This is the outer half of a robot's drive wheel, which turns round a fixed axle with the motor inside. Positions run along the axle from the tyre's middle, outward positive.

- Tyre ring: bore 140, width 45, bonded on.
- Magnet ring: 124 outside, 110 inside, from -12 to 12, bonded in. It runs round a fixed stator of 109.
- Ball bearing 15 × 32 × 9, from 17 to 26; its outer ring turns with the hub. The axle ends at 26.
- An inner cover closes the wheel at -20. It has a spigot 123.9 across and 3 long, and six M4 screws on a 66 radius that reach 9 in.
- Load: 400 N on the tyre, 13 N m from the magnets.
- Wet floors and disinfectant.
- 400 a year.

Only 0.5 mm of air separates magnets and stator, so concentricity decides how this cup is made. It is turned from 6061-T6 bar, with the rim, the magnet seat and the bearing seat cut in one chucking.

The rim is 8 mm thick, from the 124 mm bore to the 140 mm tyre seat. That leaves 2 mm of metal on each side of the M4 threads, which are 11 mm deep. A shoulder at 12 mm sets the magnet ring's place along the axle.

The bearing's outer ring turns under a load that stands still, so its seat is 31.98 mm, a press fit. Beyond the seat the hub is closed by 3 mm of metal, and the outside needs no seal. A shallow recess keeps that wall clear of axle and inner ring. The web is 5 mm thick and thickens to a cone round the bearing.

Chlorine disinfectants pit bare 6061, so the turned hub is anodised, about 0.015 mm thick, and sealed before tyre and magnets are bonded. About half of the layer grows outward, which shifts a diameter by some 0.015 mm: the 124 mm bore still takes the cover's 123.9 mm spigot. The bearing seat and the threads are masked to keep their sizes; they lie behind the closed end and under the cover.

The part in FreeCAD (millimetres):

```python
"""Hub. Anodised 0.015 thick and sealed after turning, with bearing seat and threads masked."""

import math
import FreeCAD as App
import Part
from FreeCAD import Vector


def ring(radius, count, first=0):
    return [(radius * math.cos(a), radius * math.sin(a)) for a in (math.radians(first + 360 * k / count) for k in range(count))]


PITCH = {3: 0.5, 4: 0.7, 5: 0.8, 6: 1}
HUB_D = 140
HUB_BORE = 124
HUB_SCREW_R = 66
HUB_TAP = 11
HUB_MOUTH = -20
HUB_FLOOR = 17
HUB_FACE = 22
HUB_END = 30
OUTER_BEARING = (15, 32, 9)
ROTOR_W = 24


def turned(*points):
    """The half section of a turned piece, from (radius, z) points."""
    corners = [Vector(r, 0, z) for r, z in points]
    return Part.Face(Part.makePolygon(corners + corners[:1]))


def drilled_depth(thread, depth):
    """A blind tapped hole is drilled four pitches deeper than its thread."""
    return depth + 4 * PITCH[thread]


def hub_section():
    r, bore, seat, floor = HUB_D / 2, HUB_BORE / 2, OUTER_BEARING[1] / 2 - 0.01, HUB_FLOOR + OUTER_BEARING[2]
    return turned((bore + 0.5, HUB_MOUTH), (r, HUB_MOUTH), (r, HUB_FACE - 1), (r - 1, HUB_FACE), (27, HUB_FACE), (21, HUB_END), (0, HUB_END),
                  (0, floor + 1), (seat - 2.5, floor + 1), (seat - 2.5, floor), (seat, floor), (seat, HUB_FLOOR + 0.5), (seat + 0.5, HUB_FLOOR),
                  (bore - 4, HUB_FLOOR), (bore - 4, ROTOR_W / 2), (bore, ROTOR_W / 2), (bore, HUB_MOUTH + 0.5))


hub = hub_section().revolve(Vector(0, 0, 0), Vector(0, 0, 1), 360)
for x, y in ring(HUB_SCREW_R, 6):
    mouth = Vector(x, y, HUB_MOUTH)
    hub = hub.cut(Part.makeCylinder(2, HUB_TAP, mouth))
    hub = hub.cut(Part.makeCylinder((4 - PITCH[4]) / 2, drilled_depth(4, HUB_TAP), mouth))

result = hub
Part.show(result)
```
